- Soft seat of a gait trainer. The child hovers over it while walking and sits on it with full weight, 670 N, when tired or when power fails.
- It is glued to a flat seat pan and must cover it.
- Datum: the seat post's axis. The pan is 52 mm wide at its nose, 95 mm ahead; 68 mm wide at 10 mm behind; 156 mm at 60 mm behind; and 140 mm at its tail, 125 mm behind. Its corners have 24 mm radius.
- Both thighs swing past the narrow front part at every step.
- Sweat and disinfectant reach it daily on hire.
- 100 a year.

A seat that is wiped after every hire shouldn't have seams or open pores. I mould it in self-skinning polyurethane foam, which forms its own closed surface.

The plan repeats the pan's outline, so no hard edge shows from above: narrow between the thighs and wide under the seat. From the side the pan's 6 mm rim stays bare, flush with the foam, and the thighs can rub on it too, so the pan's lower edge must be rounded to 2 mm. Its area is about 21,100 mm², so 670 N spread over all of it is 32 kPa.

The cushion is 34 mm thick. An 18 mm radius runs round the whole top edge, because the thighs rub there, and it leaves 16 mm of upright side above the glue line. The underside is flat for gluing. There are no undercuts, so the cushion lifts straight out of a simple mould.

The model, in build123d:

```python
"""Saddle cushion."""

from build123d import *

CUSHION_H = 34
Z = Vector(0, 0, 1)


def outline(points, radius, plane=Plane.XY):
    """A polygon with round corners."""
    with BuildSketch(plane) as face:
        Polygon(*points, align=None)
        fillet(face.vertices(), radius)
    return face.sketch


def saddle_outline():
    """Narrow between the thighs, wide under the seat"""
    return outline([(-26, -95), (26, -95), (34, 10), (78, 60), (70, 125), (-70, 125), (-78, 60), (-34, 10)], 24)


with BuildPart() as cushion:
    extrude(saddle_outline(), CUSHION_H, dir=Z)
    fillet(cushion.faces().sort_by(Axis.Z)[-1].edges(), 18)

result = cushion.part
```
